- Covers an exhaust opening in the side of a window cleaning robot's handgrip. Air must get out; fingertips must stay out.
- Datum: the middle of the wall's foot. The wall is ABS, 2 mm thick and hollow toward the hand: a cone of 255 mm radius at the foot, about a vertical axis 255 mm outboard. It leans 22° toward the robot as it rises.
- The opening is 44 mm long, centred, and runs from 3.5 to 13 mm above the foot.
- Free wall: 50 mm to each side of the middle, 17 mm high there and 11 mm at the ends.
- About 0.6 l/s of air passes, at up to 40 °C.
- A hand lifting 1.2 kg presses on it.
- It is fitted from outside, by hand.
- 120,000 a year.

The piece has to follow a curved wall, pass air and take cement, which suits moulded ABS. A plate 1.4 mm thick, measured level, lies on the cone and reaches more than 20 mm past each end of the opening, so the wall carries the hand's pressure.

Five slots, 1.6 mm wide, stop a fingertip. Together they open about 59 mm². At 0.6 l/s the air leaves at about 10 m/s, a dynamic pressure of only some 60 Pa.

Two plain catches stand behind the plate, one at each end of the opening with 0.1 mm to spare, and place it. They lean with the wall, so that they bear along their whole height. ABS cement under the 20 mm at each of the plate's ends holds it to the wall; it is pressed down by hand until the cement grips.

The catches have no barbs to snap behind the 2 mm wall, because even 0.4 mm barbs could not be snapped in by hand. The plate's ends would rest on the wall before the barbs were through, so the plate could not bow to draw them in, and each catch, 1.4 mm thick, would have to bend 0.4 mm within 2.3 mm of length. That is a strain of 1.5 × 1.4 × 0.4 / 2.3² = 16%, where ABS bears a few percent.

The tool opens square to the plate's length. Barbs would be undercut in that direction, and each would need a small slide; without them a plain two-part tool will do.

CAD program (FreeCAD, mm):

```python
"""Grille. The origin lies on the glass, under the robot's middle: the middle of the wall's foot is at (33, 0, 66). X points out to the hand, Z up. The scoop's steep face is the outside of the wall."""

import math
import FreeCAD as App
import Part
from FreeCAD import Vector

WALL = 2
CROWN_Z = 89
LEDGE_Z, WAIST_X, SCOOP_R, SCOOP_LEAN = 66, 33, 255, 22
GRILLE_T, GRILLE_LOW, GRILLE_HALF, GRILLE_TOP = 1.4, 67.4, (45, 47.7), (74.7, 80.8)
SLOT_W, SLOT_Z, SLOT_PITCH = 1.6, (70.5, 78), (8, 9)
OUTLET_HALF, OUTLET_Z = 22, (69.5, 79)  # behind each grille
CATCH_T, CATCH_Z, CATCH_LONG = 1.4, (OUTLET_Z[0] + 0.1, OUTLET_Z[1] - 0.1), 2.4
TOWER_Z = 48


def cos(angle):
    return math.cos(math.radians(angle))


def tan(angle):
    return math.tan(math.radians(angle))


def outline(points):
    """A polygon."""
    return Part.Face(Part.makePolygon([*points, points[0]]))


def slot(a, b, width):
    along = (b - a).normalize() * (width / 2)
    side = Vector(1, 0, 0).cross(along)
    return Part.Face(Part.Wire([
        Part.LineSegment(a + side, b + side).toShape(),
        Part.Arc(b + side, b + along, b - side).toShape(),
        Part.LineSegment(b - side, a - side).toShape(),
        Part.Arc(a - side, a - along, a + side).toShape(),
    ]))


def waist(z, y=0):
    """The x of a scoop's steep face."""
    return WAIST_X + SCOOP_R - math.sqrt((SCOOP_R + (z - LEDGE_Z) * tan(SCOOP_LEAN)) ** 2 - y ** 2)


def waist_band(out, depth):
    """A layer of the scoop's steep face, from out in front of it to depth behind it (both along X)."""
    rows = [Vector(SCOOP_R + (z - LEDGE_Z) * tan(SCOOP_LEAN) + d, 0, z) for d, z in ((-out, TOWER_Z), (depth, TOWER_Z), (depth, CROWN_Z + 6), (-out, CROWN_Z + 6))]
    band = outline(rows).revolve(Vector(0, 0, 0), Vector(0, 0, 1), 40)
    band.Placement = App.Placement(Vector(WAIST_X + SCOOP_R, 0, 0), App.Rotation(Vector(0, 0, 1), 160))
    return band


def grille_catch():
    """A plain catch at the end of the outlet, which places the plate for cementing; it leans with the wall."""
    y, face = OUTLET_HALF - 0.1, waist(CATCH_Z[0], OUTLET_HALF)
    behind = face - WALL / cos(SCOOP_LEAN) - 0.1
    section = [(face + 0.5, y), (behind, y), (behind - CATCH_LONG, y - 0.3), (behind - CATCH_LONG, y - CATCH_T), (face + 0.5, y - CATCH_T - 0.1)]
    height = CATCH_Z[1] - CATCH_Z[0]
    return outline([Vector(px, py, CATCH_Z[0]) for px, py in section]).extrude(Vector(-height * tan(SCOOP_LEAN), 0, height))


(foot, tip), (end, top) = GRILLE_HALF, GRILLE_TOP
x = WAIST_X - 15
through = Vector(30, 0, 0)
corners = [Vector(x, -tip, end), Vector(x, -foot, GRILLE_LOW), Vector(x, foot, GRILLE_LOW), Vector(x, tip, end)]
edges = [Part.LineSegment(a, b).toShape() for a, b in zip(corners, corners[1:])]
edges.append(Part.Arc(corners[3], Vector(x, 0, top), corners[0]).toShape())
grille = Part.Face(Part.Wire(edges)).extrude(through)
grille = grille.makeFillet(1, [e for e in grille.Edges if e.BoundBox.XLength > 29])

slots = []
for k in range(-2, 3):
    low = Vector(x, k * SLOT_PITCH[0], SLOT_Z[0] + SLOT_W / 2)
    high = Vector(x, k * SLOT_PITCH[1], SLOT_Z[1] - SLOT_W / 2)
    slots.append(slot(low, high, SLOT_W).extrude(through))
grille = grille.cut(slots)
grille = grille.common(waist_band(GRILLE_T, 0))

catch = grille_catch()
grille = grille.fuse([catch, catch.mirror(Vector(0, 0, 0), Vector(0, 1, 0))]).removeSplitter()

result = grille
Part.show(result)
```
